A robot's drive wheel slides onto a keyed motor shaft and has to be clamped there by one screw in the shaft's end. This part goes between screw and wheel.

- Wheel hub: aluminium, 34 mm outside, 16 mm bore with a 0.5 mm chamfer. Its keyway reaches 10.3 mm from the axis.
- The shaft ends 1 mm inside the hub's outer face, so that the clamp bears on the hub and not on the shaft.
- Screw: M6 with a 90 degree countersunk head, 13.44 mm across, tightened to about 6 kN. Its head mustn't stand proud.
- The wheel is taken off for service now and then.
- Indoor use; 80 pieces a year.

A plain M6 washer would drop into the 16 mm bore, so the screw needs a thick, wide one. At 26 mm diameter it bears on the hub from 17 to 26 mm, which is about 300 mm². 6 kN then presses the aluminium with 20 MPa, and it won't be dented. The same diameter covers the keyway and stays inside the 34 mm hub.

Thickness comes from the screw. The countersink for a 13.44 mm head is 3.4 mm deep over a 6.6 mm hole. With 5 mm of thickness, 1.6 mm of straight hole remains under the cone, and the head sits flush.

The washer is turned from C45 bar, with hole and countersink made on the same lathe, so they run true to each other. The outer edge has a 0.5 mm chamfer on the screw's side.

The part in CadQuery (millimetres):

```python
"""Hub washer."""

import cadquery as cq

CLEAR = {3: 3.4, 4: 4.5, 5: 5.5, 6: 6.6, 8: 9, 10: 11, 12: 12.3, 16: 16.5}
SUNK = {5: 11.2, 6: 13.44, 8: 16}  # head diameters: ISO 10642, but DIN 7991 for M8
WASHER_D, WASHER_T = 26, 5
LEAD_IN = 0.5


def make_hub_washer():
    return (
        cq.Workplane("XY")
        .circle(WASHER_D / 2)
        .extrude(WASHER_T)
        .faces(">Z")
        .edges()
        .chamfer(LEAD_IN)
        .faces(">Z")
        .workplane()
        .cskHole(CLEAR[6], SUNK[6], 90)
    )


result = make_hub_washer()
```
